The trailer's load enters a crawler through a swivel bearing, and this part holds that bearing above the deck. 1,000 a year, outdoors.

Heights are from the top of the steel base plate it is joined to, in mm.

- Base plate: 8 thick, with a 48.2 hole. Two M8 cap screws, 12 each side of the centre, pull this part down onto the hull beneath.
- Bearing: outer ring 47 × 18, centre at 35. It must be removable and not turn.
- Below the centre hangs a stud head, 32 in diameter, down to 17; it tilts with the tower.
- Above, the tower has a 50 collar whose underside, 49 across within a chamfer, is 18.6 over the centre. It must come to a stop on this part at 8° tilt. At that stop it can lever the bearing upward.
- Lips on the hull, 78 apart, reach up to 8.
- Load at the centre: 2,943 N down, 2,850 N sideways.

All its working faces are round and share one axis, so it is turned from bar. S355 welds well to the base plate, and a 48 mm spigot centres it in the plate's hole.

The bearing drops into a 47.02 mm bore onto a shoulder at 26 mm, which takes the downward load. A circlip groove just above the ring takes the uplift. Four radial M8 set screws keep the ring from turning; their threads ask for the 6.5 mm wall, hence 60 mm outside. Strength asks for far less: 2,850 × 35 / 16,100 = 6 MPa at the foot.

The rim stands at 50 mm, 15 above the centre. At 8° the collar's edge comes down to 18.6 cos 8° − 24.5 sin 8° = 15.0 mm, so the rim is the stop.

Below the shoulder the bore is 42 mm, wide enough for the tilting stud head. The 8 mm floor has two 9 mm holes for the screws.

The model, in OpenSCAD:

```openscad
// Socket. Two screws through its floor draw it and its plate down on the deck.

$fn = 192;
eps = 0.01;

deck_z = 154;
socket_screws = [[0, -12], [0, 12]];
lead_in = 0.5;
easy = 0.02;
ball_z = 197;
tower_plate = [92, 100, 8];
socket_d = 60;
socket_top_z = 212;
socket_bore = 42;
socket_spigot = [48, tower_plate[2]];
socket_set_z = 201;
socket_z = deck_z + tower_plate[2];
socket_flare = [[4, 0], [4, 0.6], [1.2, 3], [0, 6]];
socket_edge = 0.8;
socket_tap_d = 8;
race_d = 47;
race_w = 18;
race_clip = [49.5, 1.85];
screw_clearance = 9;

socket_h = socket_top_z - socket_z;
socket_screw_z = socket_set_z - socket_z;
race_z = ball_z - race_w / 2 - socket_z;
race_clip_z = race_z + race_w;

// (radius, z) along the outside and along the bore, both rising.
socket_outside = [
    [socket_spigot[0] / 2 - lead_in, -socket_spigot[1]],
    [socket_spigot[0] / 2, -socket_spigot[1] + lead_in],
    [socket_spigot[0] / 2, 0],
    for (p = socket_flare) [socket_d / 2 + p[0], p[1]],
    [socket_d / 2, socket_h - socket_edge],
    [socket_d / 2 - socket_edge, socket_h]
];
socket_inside = [
    [0, -socket_spigot[1]],
    [0, 0],
    [socket_bore / 2, 0],
    [socket_bore / 2, race_z],
    [(race_d + easy) / 2, race_z],
    [(race_d + easy) / 2, socket_h - lead_in],
    [(race_d + easy) / 2 + lead_in, socket_h]
];

module half_section(outside, bore) {
    polygon([
        each outside,
        for (i = [len(bore) - 1 : -1 : 0]) bore[i]
    ]);
}

module socket() {
    difference() {
        rotate_extrude()
            half_section(socket_outside, socket_inside);

        translate([0, 0, race_clip_z])
            cylinder(d = race_clip[0], h = race_clip[1]);

        for (angle = [0 : 90 : 270])
            rotate([0, 0, angle])
                translate([socket_d / 4, 0, socket_screw_z])
                    rotate([0, 90, 0])
                        cylinder(d = socket_tap_d, h = socket_d / 4 + eps);

        for (p = socket_screws)
            translate([p[0], p[1], -socket_spigot[1] - eps])
                cylinder(d = screw_clearance, h = socket_spigot[1] + 2 * eps);
    }
}

socket();
```
